- Cross member at the very front of a transplanter's frame; it carries the plastic front deck.
- Lies on two fore-and-aft rails, each 40 mm wide, with their centres 270 mm either side of the machine's middle. It is welded to their top faces. Datum: those faces, at the middle.
- The deck's underside is 30 mm above the datum. Two vertical M8 x 45 bolts hold it, 350 mm either side of the middle. The deck is 4 mm thick, and the nuts go on from below.
- The deck's edge is about 390 mm out and drops over the ends.
- Someone may stand on the deck: 1,000 N, at the middle or over a bolt.
- Mud splash; painted with the frame.
- 100 a year.

The gap between rails and deck is 30 mm, so a 30 mm square tube fills it without packing. It needs two saw cuts and two drilled holes. A folded channel would cost a bending step and twist more easily.

The wall is 2 mm, which with the rounded corners gives a section modulus of about 1,815 mm³. A person at the middle of the 540 mm span makes 1,000 x 540 / 4 = 135 Nm, or 74 MPa. Over a bolt, 60 mm outside the rail, it is 33 MPa. Plain S235 is enough.

The tube is 732 mm long. It ends 16 mm beyond the middle of each 9 mm hole, inside the deck's skirt. The bolts pass right through both walls: 4 + 30 mm of grip leaves 11 mm for the lock nut.

The part in FreeCAD (millimetres):

```python
"""Front outrigger, drawn standing on one end: z runs along the tube, and y points up in the machine. The brief's datum lies at (0, -15, 366)."""

import FreeCAD as App
import Part
from FreeCAD import Vector

PY = Vector(0, 1, 0)


def grid(xs, ys):
    return [(x, y) for x in xs for y in ys]


def both(size):
    return (-size, size)


CLEAR = {3: 3.4, 4: 4.5, 5: 5.5, 6: 6.6, 8: 9, 10: 11, 12: 13.5}  # ISO 273 medium
BUMPER_BOLTS = grid(both(350), (-490, -290))
TUBE = (30, 30, 2)
FRONT_HALF = 366


def rounded_bar(width, height, radius, length):
    bar = Part.makeBox(width, height, length, Vector(-width / 2, -height / 2, 0))
    corners = [e for e in bar.Edges if e.BoundBox.ZLength > length / 2]
    return bar.makeFillet(radius, corners)


def box_tube(size, length):
    width, height, wall = size
    outside = rounded_bar(width, height, 2 * wall, length)
    inside = rounded_bar(width - 2 * wall, height - 2 * wall, wall, length)
    return outside.cut(inside)


start = -FRONT_HALF
end = FRONT_HALF
holes = both(BUMPER_BOLTS[0][0])

tube = box_tube(TUBE, end - start)
for z in holes:
    tube = tube.cut(Part.makeCylinder(CLEAR[8] / 2, 2 * TUBE[1], Vector(0, -TUBE[1], z - start), PY))

result = tube
Part.show(result)
```
